- Outboard half of a 62 mm mecanum wheel's hub. It closes over the rollers and shows on the outside.
- Datum: wheel axis and middle plane, outboard positive.
- Eight steel roller pins, 2 x 30 mm, are centred on a 24.2 mm radius, 45 degrees apart and at 45 degrees to the axis. Seen from outside, each outboard end lies clockwise. The roller bodies end 12.05 mm from the pin's middle.
- Inner half: a 9.4 mm centre boss reaching +7.5 with a 1.4 mm wide key out to radius 6; three 4.8 mm posts with pilot holes, flush with the middle plane, at radius 8.2. One post stands at the angle of a pin's middle, and the key is opposite that post. The pins already sit in it.
- Three self-tapping screws, 2.2 x 6.5 mm with 4.2 mm heads, go through this half into the posts.
- Cap: 29.6 mm across, its back at +7.5, with a 2 mm peg at radius 9, at the key's angle.
- Stay within +16 mm.
- One pin end may carry 40 N.
- 200,000 a year.

The pins are already in place when this half comes down, so its eight seats must open towards the middle plane. That also lets the mould form them without slides. Each seat is 2.2 mm wide for a 2 mm pin, with a mouth flared by 0.6 mm to catch a pin that stands slightly off.

The seats are cut into lobes 4 mm thick along the pin, starting 0.25 mm beyond the roller's end. Eight flat teeth, reaching 25 mm from the axis at +14.5, back the lobes and give the wheel its face. I mould it in ABS with a stepped parting that follows the lobes.

A 1.5 mm web at +6 to +7.5 carries the cap inside a dish. Three sleeves fit 1 mm over the other half's posts and centre the two. The slot for the key allows only one angle, so every seat meets its pin.

The model, in CadQuery:

```python
"""Outer hub left hand."""

import math
import cadquery as cq

DRAFT = 1
FINE_DRAFT = 0.6  # ribs, bores and seats
WALL = 1.6
PLAY = 0.1  # on one side
FIT = 0.2  # across a moulded spigot in its seat
LEAD_IN = 0.3
CORNER_R = 0.75  # inside, between two walls
ROOT_R = 0.4  # at the foot of a rib or boss
CLEAR_D = 2.5
HEAD_ROOM_D = 4.7
BOSS_D = 4.8
WELL_D = 7  # the tube round a sunk screw head
ROLLERS = 8
ROLLER_ANGLE = 45
ROLLER_CIRCLE_R = 24.2
PIN_D = 2
ROLLER_PIN_L = 30
SEAT_FLARE = 0.6
LOBE_IN = 12.3  # the lobe's two faces, along the roller
LOBE_OUT = 16.3
LOBE_R = 3.4
HUB_Z = 14.5
STAR_Z = 12  # underside of the toothed plate
TOOTH_R = 25
NOTCH_R = 17.6
TOOTH_SLOPE = 22
DRUM_R = 16.6
DISH_R = 15.1
DISH_Z = 12.9
WEB_Z = (6, 7.5)
HUB_SCREW_R = 8.2
HUB_SCREWS = 3
HUB_SEAT_Z = 1.5
SOCKET_D = 9.4
HUB_KEY = (1.4, 6)  # width and outer radius of the key that clocks the halves
CAP_PEG_D = 2
CAP_PEG_R = 9


def lean(height, degrees=DRAFT):
    return abs(height) * math.tan(math.radians(degrees))


def polar(radius, degrees):
    return radius * math.cos(math.radians(degrees)), radius * math.sin(math.radians(degrees))


def ring(radius, count, *parts):
    """Copies of the parts, evenly spaced round z."""
    places = cq.Workplane("XY").polarArray(radius, 0, 360, count)
    copies = cq.Workplane("XY")
    for part in parts:
        copies.add(places.eachpoint(lambda loc: part.val().moved(loc)))
    return copies


def turned(profile, at=(0, 0)):
    """A solid of revolution about z from its (radius, z) corners."""
    return cq.Workplane("XZ").polyline(profile).close().revolve(360, (0, 0, 0), (0, 1, 0)).translate((*at, 0))


def peg(d, z0, z1, draft=FINE_DRAFT):
    """A round of diameter d at z0 that narrows towards z1; a negative draft widens."""
    return turned([(0, z0), (d / 2, z0), (d / 2 - lean(z1 - z0, draft), z1), (0, z1)])


def bore(d, mouth, floor, at=(0, 0)):
    """A hole with a lead-in at its mouth; d is its size at the floor."""
    way = math.copysign(LEAD_IN, floor - mouth)
    return turned([(0, mouth), (d / 2 + LEAD_IN, mouth), (d / 2, mouth + way), (d / 2, floor), (0, floor)], at)


def boss(d, top, floor, radius=ROOT_R):
    """A round of diameter d at its top, with draft and a fillet at its foot."""
    foot, under = d / 2 + lean(top - floor, FINE_DRAFT), floor - math.copysign(PLAY, top - floor)
    body = turned([(0, top), (d / 2, top), (foot, floor), (foot + radius, floor), (foot + radius, under), (0, under)])
    return body.edges(cq.selectors.RadiusNthSelector(1)).fillet(radius)


def beyond(plane, shift=0.0):
    """A large block on the side of the plane that its normal points to."""
    return cq.Workplane(plane).workplane(offset=shift).rect(500, 500).extrude(500)


def faceted(facets, inside):
    """The convex body round the point inside. Each facet is three points."""
    body = cq.Workplane("XY").box(200, 200, 200)
    for facet in facets:
        a, b, c = [cq.Vector(p) for p in facet]
        normal = (b - a).cross(c - a).normalized()
        if normal.dot(cq.Vector(inside) - a) > 0:
            normal = normal * -1
        body = body.cut(beyond(cq.Plane(a, normal=normal)))
    return body


def along(a, b):
    """The facet along x through two (y, z) points."""
    return (0, *a), (0, *b), (1, *a)


def level(z):
    return (0, 0, z), (1, 0, z), (0, 1, z)


SLANT = math.sin(math.radians(ROLLER_ANGLE))
ROLLER_PITCH = 360 / ROLLERS
ROLLER_PLANE = cq.Plane((0, 0, 0), xDir=(1, 0, 0), normal=(0, 1, 1))  # z along the first roller of a right-hand wheel
LOBE_EDGE_Y = LOBE_OUT / SLANT - HUB_Z  # where the lobe's outer face leaves the flat teeth
NOTCH = (math.sqrt(NOTCH_R ** 2 - LOBE_EDGE_Y ** 2), LOBE_EDGE_Y)
TOOTH_TIP = [polar(TOOTH_R, -1), (math.sqrt(TOOTH_R ** 2 - LOBE_EDGE_Y ** 2), LOBE_EDGE_Y)]


def on_roller(along_it, above):
    """(y, z) of a point along the first roller and above its axis."""
    return (along_it - above) * SLANT, (along_it + above) * SLANT


def spun(point, degrees):
    c, s = polar(1, degrees)
    return point[0] * c - point[1] * s, point[0] * s + point[1] * c


def tooth_flank(degrees=0.0):
    """The plane of a tooth's sloping side; its z points out of the tooth."""
    root = cq.Vector(*spun(NOTCH, degrees - ROLLER_PITCH), HUB_Z)
    tip = cq.Vector(*spun(TOOTH_TIP[0], degrees), HUB_Z)
    out = (tip - root).normalized().cross(cq.Vector(0, 0, 1))
    return cq.Plane(root, normal=out + cq.Vector(0, 0, lean(1, TOOTH_SLOPE)))


def facet_of(plane, shift=0.0):
    origin = plane.origin + plane.zDir * shift
    return origin, origin + plane.xDir, origin + plane.yDir


def hub_tooth():
    tip = [(*TOOTH_TIP[0], HUB_Z), (*TOOTH_TIP[1], HUB_Z), (TOOTH_TIP[0][0] + lean(HUB_Z - STAR_Z, 7), TOOTH_TIP[0][1], STAR_Z)]
    inner = [(12, 0, 0), (12, 1, 0), (12, 0, 1)]
    back = [(0, 0, 0), (0, 0, 1), (*polar(1, -20), 0)]
    return faceted([level(HUB_Z), level(STAR_Z), tip, inner, back, facet_of(tooth_flank()), facet_of(ROLLER_PLANE, LOBE_OUT)], (20, 4, 13))


def hub_arm(seat_w):
    """One flat tooth, and the lobe that slopes away from it and holds a roller pin in an open seat with a flared mouth."""
    flank = tooth_flank(ROLLER_PITCH)
    lobe = (
        cq.Workplane(ROLLER_PLANE)
        .workplane(offset=LOBE_IN)
        .moveTo(ROLLER_CIRCLE_R, LOBE_R)
        .threePointArc((ROLLER_CIRCLE_R + LOBE_R, 0), (ROLLER_CIRCLE_R, -LOBE_R))
        .lineTo(ROLLER_CIRCLE_R - 0.2, -5.2)
        .lineTo(12, -5.2)
        .lineTo(12, LOBE_R)
        .close()
        .extrude(LOBE_OUT - LOBE_IN)
        .cut(beyond(cq.Plane((0, 0, HUB_Z))))
        .intersect(beyond(flank, -WALL))
    )
    low = on_roller(LOBE_OUT, -LOBE_R)
    web = [facet_of(flank), facet_of(flank, -WALL), level(HUB_Z - 1), along(on_roller(LOBE_IN + 1, 0), on_roller(LOBE_IN + 1, 1)),
           along(on_roller(0, -LOBE_R), low), along(low, (low[0] + lean(5, 3), low[1] + 5))]
    arm = lobe.union(faceted(web, (16.4, 12, 11.5)))  # the next tooth's side, carried down to the lobe
    arm = arm.union(hub_tooth())

    end, half = ROLLER_PIN_L / 2 + PLAY, (PIN_D + FIT) / 2
    back_y, back_z = on_roller(end, -half)
    seat = [on_roller(10, half), on_roller(end, half), (back_y, back_z), (back_y + lean(0.8), back_z - 0.8), (back_y + lean(back_z - 2.8, 15), 2), (on_roller(10, half)[0], 2)]
    inner, outer = (ROLLER_CIRCLE_R + s * (seat_w / 2 - lean(STAR_Z - back_z, FINE_DRAFT)) for s in (-1, 1))
    widen = lean(STAR_Z - 1, FINE_DRAFT)
    sides = (
        cq.Workplane("XZ")
        .polyline([(inner, STAR_Z), (outer, STAR_Z), (outer + widen, 1), (inner - widen, 1)])
        .close()
        .extrude(-20)
    )
    pin_seat = (
        cq.Workplane("YZ", origin=(ROLLER_CIRCLE_R - PIN_D, 0, 0))
        .polyline(seat)
        .close()
        .extrude(2 * PIN_D)
        .intersect(sides)
    )

    # the flared mouth narrows at 45 degrees on all four sides
    deep = SEAT_FLARE + 0.2
    x0, x1, y0, y1 = inner - SEAT_FLARE, outer + SEAT_FLARE, -half, LOBE_R + 1
    flare_length = (
        cq.Workplane("YZ")
        .polyline([(y0, LOBE_IN), (y1, LOBE_IN), (y1 - deep, LOBE_IN + deep), (y0 + deep, LOBE_IN + deep)])
        .close()
        .extrude(ROLLER_CIRCLE_R + 10)
    )
    flare = (
        cq.Workplane("XZ")
        .polyline([(x0, LOBE_IN), (x1, LOBE_IN), (x1 - deep, LOBE_IN + deep), (x0 + deep, LOBE_IN + deep)])
        .close()
        .extrude(10, both=True)
        .intersect(flare_length)
    )
    return arm.cut(pin_seat).cut(cq.Workplane(obj=flare.val().moved(ROLLER_PLANE.location)))


def hub_star(seat_w):
    """What both hub halves share: drum, web, teeth and lobes, for a right-hand wheel."""
    inner = DISH_R - lean(DISH_Z - WEB_Z[1])
    star = turned([(0, 0), (DRUM_R - lean(STAR_Z), 0), (DRUM_R, STAR_Z), (NOTCH_R, STAR_Z), (NOTCH_R, HUB_Z), (0, HUB_Z)])
    return (
        star.edges(cq.selectors.RadiusNthSelector(1))
        .fillet(CORNER_R)
        .union(ring(0, ROLLERS, hub_arm(seat_w)))
        .cut(turned([(0, HUB_Z), (NOTCH_R - 0.4, HUB_Z), (DISH_R, DISH_Z), (inner, WEB_Z[1]), (0, WEB_Z[1])]))
        .cut(peg(2 * DISH_R, 0, WEB_Z[0], draft=DRAFT))
        .edges("%CIRCLE")
        .filter(lambda edge: edge.IsClosed() and round(edge.Center().z, 4) in WEB_Z)
        .fillet(CORNER_R)
    )


def outer_hub():
    screw_room = ring(
        HUB_SCREW_R,
        HUB_SCREWS,
        peg(HEAD_ROOM_D, HUB_SEAT_Z, WEB_Z[1], draft=-FINE_DRAFT),
        peg(CLEAR_D, 0, HUB_SEAT_Z, draft=0),
        bore(BOSS_D + FIT, -1, 0),
    )
    # clears the inner half's centre boss; the sleeves do the centring
    socket = bore(SOCKET_D + 3 * PLAY, WEB_Z[0], WEB_Z[1]).add(peg(SOCKET_D + 1, -1, WEB_Z[0]))
    key = (
        cq.Workplane("XY", origin=(-(HUB_KEY[1] + FIT) / 2, 0, WEB_Z[0]))
        .rect(HUB_KEY[1] + FIT, HUB_KEY[0] + FIT)
        .extrude(WEB_Z[1] - WEB_Z[0])
    )
    return (
        hub_star(PIN_D + FIT)
        .union(ring(HUB_SCREW_R, HUB_SCREWS, boss(WELL_D - 0.15, -1, WEB_Z[0])))
        .cut(screw_room)
        .cut(socket)
        .cut(key)
        .cut(bore(CAP_PEG_D + FIT, WEB_Z[1], WEB_Z[0], (-CAP_PEG_R, 0)))
    )


result = outer_hub().mirror("XZ")
```
